Right half of the outer body of a 90 kg drone, which encloses tank, batteries and plywood frames. Datum: x right from the middle plane, y forward, z up from the ground; mm.

- Meets the left half at x 0, the firewall's aft face at y −540 and a 36 mm nose cap at y 922.
- Upper edge: under the wing deck, along a plane through z 496 at y 0 that rises 3° forward; from y 235 along the hatch seam, falling 6.3°.
- Wing sleeves cross that edge: 40 diameter at y 37, z 508; 20 at y −150, z 495.
- Encloses side plates out to x 149 and a keel plate down to z 289. Stays above the legs, z 281.
- Posts of 18 pass the belly at x 60, y −324, −288, −215, 175, 319 and 355; they carry all leg and payload loads.
- Fittings: 20 mm vents underneath, at x 80 for y 660 and −400, x 92 for y 205 and −200; on the flank a 6 mm static port at y 420, z 428, and an M4 latch screw at y 545, z 455.
- Air pressure 570 Pa; rain. 60 a year.

The posts take legs and payload, so this piece has to hold its shape against air, keep rain out and help the nose frames carry the batteries. I vacuum-form it from ASA sheet with a 1.5 mm wall, pulled sideways off the tool.

Splitting at the middle plane makes that pull possible. The flat belly lies almost along it, so the keel line drops by 1.5 mm to give a little draft. The edge stops 0.09 short of the middle plane, which leaves room for glue against the other half.

A router then cuts the upper edge along deck plane and hatch seam, with round notches 1 mm clear of both sleeves. The post holes are 19, half a millimetre clear all round, so that a flexing leg doesn't load the skin. I add five 5 mm drains beside the keel, at x 12, where water collects. The fifth, at y 740, is for the nose alone: the foremost frame closes the belly from y 727 to 733, up to z 330, and rain that leaks past the hatch ahead of it can't reach the other four. The belly rises toward the nose there, so this drain lies close ahead of the frame.

The part in build123d (millimetres):

```python
"""Right hull."""

import math
from bisect import bisect
from functools import cache
from build123d import *

SHELL = 1.5
BOND = 0.15
PARTING = 0.09  # each half of a shell stops short of its parting plane, for the glue
WING_Z = 496
INCIDENCE = 3
MAIN_TUBE = (40, 36.1)
MAIN_AT = (38, 10)
REAR_TUBE = (20, 16.1)
REAR_AT = (-150, 7)
DRAIN = 5
NOSE_Y, NOSE_DOME, NOSE_CUT, FIREWALL_Y = 925, 420, 922, -540
POD_ROWS = [(-560, 106, 322, 462, 500, 2.2, 3), (-460, 138, 296, 460, 515, 2.2, 3.2), (-330, 165, 283, 455, 535, 2.2, 3.8), (-150, 177, 283, 446, 560, 2.3, 4), (0, 178, 283, 440, 576, 2.3, 4),
            (200, 178, 283, 436, 586, 2.3, 4), (380, 177, 283, 430, 587, 2.3, 3.8), (600, 172, 279, 416, 586, 2.2, 3), (925, 162, 240, 396, 566, 2.1, 2.1)]
KEEL_RIDGE = 1.5  # gives the flat belly a little draft
HATCH_Y, HATCH_SLOPE = 235, 6.3  # rear edge of the nose hatch; fall of its seam toward the nose
LATCH_Y, LATCH_ANGLE = 545, 12
BELLY_DRAINS = (12, (-380, -50, 420, 600, 740))  # the last one empties the nose, ahead of the foremost frame
VENT, VENT_ANGLE, INLET_Y, OUTLET_Y = (20, 28), -62, 660, (205, -200, -400)  # cowl vents under each side of the belly: in at the nose, out of tank bay and tail cone
STATIC_Y = 420
STATIC_PORT = (16, 6, 12)
PAYLOAD_Y = -20
PAYLOAD_BOLTS = (120, 390)
LEG_Y = (-306, 337)
LEG_TOP = 281
LEG_BOLTS = (120, 36)
LEG_POST = 18
ON_WING = Pos(0, 0, WING_Z) * Rot(INCIDENCE, 0, 0)  # the chord plane
ON_SILL = ON_WING * Pos(0, HATCH_Y, 0) * Rot(-INCIDENCE - HATCH_SLOPE, 0, 0)  # the nose hatch's seam
SIDES = (1, -1)  # right, left
HIGH = (Align.CENTER, Align.CENTER, Align.MAX)


def point(place, *at):
    return (place * Pos(*at)).position


def corners(x, y, at=(0, 0)):
    return [(at[0] + i * x / 2, at[1] + j * y / 2) for i in SIDES for j in SIDES]


def across(x):
    """The plane of a rib: sketch x is y, sketch y is z."""
    return Plane.YZ.offset(x)


def station(y):
    """The plane of a frame: sketch x is x, sketch y is z; it faces aft."""
    return Plane.XZ.offset(-y)


def faired(rows, at):
    """The row at this place, on smooth curves that pass through the rows and never overshoot them."""
    k = min(max(bisect([r[0] for r in rows], at) - 1, 0), len(rows) - 2)
    rate = lambda j, i: (rows[j + 1][i] - rows[j][i]) / (rows[j + 1][0] - rows[j][0])

    def slope(j, i):
        p, q = rate(max(j - 1, 0), i), rate(min(j, len(rows) - 2), i)
        return 2 * p * q / (p + q) if p * q > 0 else 0

    h = rows[k + 1][0] - rows[k][0]
    t = (at - rows[k][0]) / h
    return [(1 + 2 * t) * (1 - t) ** 2 * rows[k][i] + t * (1 - t) ** 2 * h * slope(k, i) + t * t * (3 - 2 * t) * rows[k + 1][i] + t * t * (t - 1) * h * slope(k + 1, i) for i in range(1, len(rows[0]))]


def spaced(a, b, steps):
    return [a + (b - a) * k / steps for k in range(steps + 1)]


def curve(points):
    return Edge.make_spline(points, parameters=list(range(len(points))))


def closed(edge, *corners):
    points = [edge.end_point(), *corners, edge.start_point()]
    return Wire([edge, *(Edge.make_line(a, b) for a, b in zip(points, points[1:]))])


def clipped(solid, *planes):
    for plane in planes:
        solid = solid.split(plane, keep=Keep.TOP)
    return solid


def hollowed(outer, room):
    """The wall between two bodies, open where the same planes cut them both."""
    flats = outer.faces().filter_by(GeomType.PLANE)
    mouths = [f for f in room.faces().filter_by(GeomType.PLANE) if any(g.is_coplanar(Plane(f)) for g in flats)]
    rims = [rim for f in flats for rim in f.cut(*mouths).faces()]
    return Solid(Shell([*(outer.faces() - flats), *(room.faces() - mouths), *rims])).fix()


class Hull:
    """A rounded body along y that closes in a dome. Angles run round it from +x over the top."""

    def __init__(self, rows, nose, dome, ridge=0.0):
        self.rows, self.nose, self.dome, self.ridge = rows, nose, dome, ridge

    def section(self, y):
        half, belly, mid, back, above, below = faired(self.rows, y)
        f = math.sqrt(1 - (max(y - self.nose + self.dome, 0) / self.dome) ** 2)
        return half * f, (mid - belly) * f, mid, (back - mid) * f, above, below

    def outside(self, y, angle):
        half, depth, mid, height, above, below = self.section(y)
        c, s = math.cos(math.radians(angle)), math.sin(math.radians(angle))
        n, high = (above, height) if s > 0 else (below, depth)
        r = (abs(c) ** n + abs(s) ** n) ** (-1 / n)
        aside = r * c if angle < 0 else abs(r * c)  # a half goes on smoothly past the keel
        keel = self.ridge * max(1 - 3 * aside, 0) ** 2 * half / self.rows[len(self.rows) // 2][1] * (s < 0)
        return Vector(half * r * c, y, mid + high * r * s - keel)

    def normal(self, y, angle):
        return (self.outside(y + 0.005, angle) - self.outside(y - 0.005, angle)).cross(self.outside(y, angle + 0.05) - self.outside(y, angle - 0.05)).normalized()

    def ring(self, y, angles, inset=0.0, shift=None):
        """Points of the section at y, inset square to the surface, all in one plane; shift moves that plane aft."""
        normals = [self.normal(y, a) for a in angles]
        shift = inset * (sum(n.Y for n in normals) / len(normals)) ** 3 if shift is None else shift
        return [self.outside(y, a) - Vector(0, shift, 0) - Vector(n.X, 0, n.Z) * ((inset - shift * n.Y) / (1 - n.Y**2)) for a, n in zip(angles, normals)]

    def half_width(self, y, z):
        half, depth, mid, height, above, below = self.section(y)
        n, high = (above, height) if z > mid else (below, depth)
        return half * max(1 - (abs(z - mid) / high) ** n, 0) ** (1 / n)

    def reach(self, y, z, inset):
        """How far from the middle the inside of a wall lies."""
        w = self.half_width
        return w(y, z) - inset * math.hypot(1, w(y + 0.5, z) - w(y - 0.5, z), w(y, z + 0.5) - w(y, z - 0.5))

    def seat(self, y, angle):
        """A place on the outside: z along the normal, y toward the nose."""
        normal = self.normal(y, angle)
        return Location(Plane(self.outside(y, angle), x_dir=Vector(0, 1, 0).cross(normal), z_dir=normal))

    @cache
    def body(self, start, angles, inset=0.0, end=None, step=30):
        """From well behind y = start to end or to the nose, between two angles, closed flat."""
        rear, neck = start - 3 * step, end or self.nose - self.dome
        ys = spaced(rear, neck, round((neck - rear) / step))
        if not end:
            ys += [neck + self.dome * math.sin(math.radians(a)) for a in spaced(0, 87, max(round(1.3 * self.dome / step), 8))[1:]]
        return Solid.make_loft([closed(curve(self.ring(y, spaced(*angles, 22), inset))) for y in ys])


POD = Hull(POD_ROWS, NOSE_Y, NOSE_DOME, KEEL_RIDGE)


def trimmed(shell, waste, plane=Plane.XY):
    """A formed skin with its openings routed out, straight along the pull."""
    with BuildPart() as skin:
        add(shell)
        extrude(plane * waste, 400, both=True, mode=Mode.SUBTRACT)
    return skin.part


def hull_core(inset=SHELL):
    return clipped(POD.body(FIREWALL_Y, (-98, 98), inset), Plane.YZ, station(FIREWALL_Y - 8).reverse())


def hull_half(inset=0.0):
    return clipped(hull_core(inset), across(PARTING), station(FIREWALL_Y).reverse(), station(NOSE_CUT))


def hull_waste():
    """All above the chord plane and the hatch's seam, with notches for the two sleeves."""
    rim = [point(ON_WING, 0, FIREWALL_Y - 30, -BOND), point(ON_WING, 0, HATCH_Y, -BOND), point(ON_SILL, 0, NOSE_Y - HATCH_Y + 30, -BOND)]
    with BuildSketch() as waste:
        Polygon(*[(p.Y, p.Z) for p in rim], (rim[2].Y, 620), (rim[0].Y, 620), align=None)
        for (d, _), at in ((MAIN_TUBE, MAIN_AT), (REAR_TUBE, REAR_AT)):
            with Locations(tuple(point(ON_WING, 0, *at))[1:]):
                Circle(d / 2 + 1)
    return waste.sketch


LEG_POSTS, PAYLOAD_POSTS = [at for y in LEG_Y for at in corners(*LEG_BOLTS, (0, y))], corners(*PAYLOAD_BOLTS, (0, PAYLOAD_Y))
BELLY_DEPTH = 25  # of the holes drilled up through the belly


def on_flank(hull, side, y, angle):
    return hull.seat(y, 90 - side * (90 - angle))


def latch_seat(side=1):
    return on_flank(POD, side, LATCH_Y, LATCH_ANGLE)


def static_seat(side):
    return on_flank(POD, side, STATIC_Y, 0)


def vent_seats(side):
    """y points to the cowl's mouth: ahead at the inlet, aft at the outlets."""
    return [on_flank(POD, side, y, VENT_ANGLE) * Rot(0, 0, 180 * (y in OUTLET_Y)) for y in (INLET_Y, *OUTLET_Y)]


def flank_holes(side):
    """(d, place) for latch, static port and vents."""
    return [(4.5, latch_seat(side)), (STATIC_PORT[1], static_seat(side))] + [(VENT[0], seat) for seat in vent_seats(side)]


def belly_holes(side):
    """(d, place) for posts and drains."""
    holes = [(LEG_POST + 1, x, y) for x, y in LEG_POSTS + PAYLOAD_POSTS if x > 0] + [(DRAIN, BELLY_DRAINS[0], y) for y in BELLY_DRAINS[1]]
    return [(d, Pos(side * x, y, LEG_TOP - 5) * Rot(180, 0, 0)) for d, x, y in holes]


@cache
def make_right_hull():
    with BuildPart() as hull:
        add(trimmed(hollowed(hull_half(), hull_half(SHELL)), hull_waste(), Plane.YZ))
        for d, place in belly_holes(1):
            with Locations(place):
                Cylinder(d / 2, BELLY_DEPTH, align=HIGH, mode=Mode.SUBTRACT)
        for d, seat in flank_holes(1):
            with Locations(seat):
                Cylinder(d / 2, 10, mode=Mode.SUBTRACT)
    return hull.part


result = make_right_hull()
```
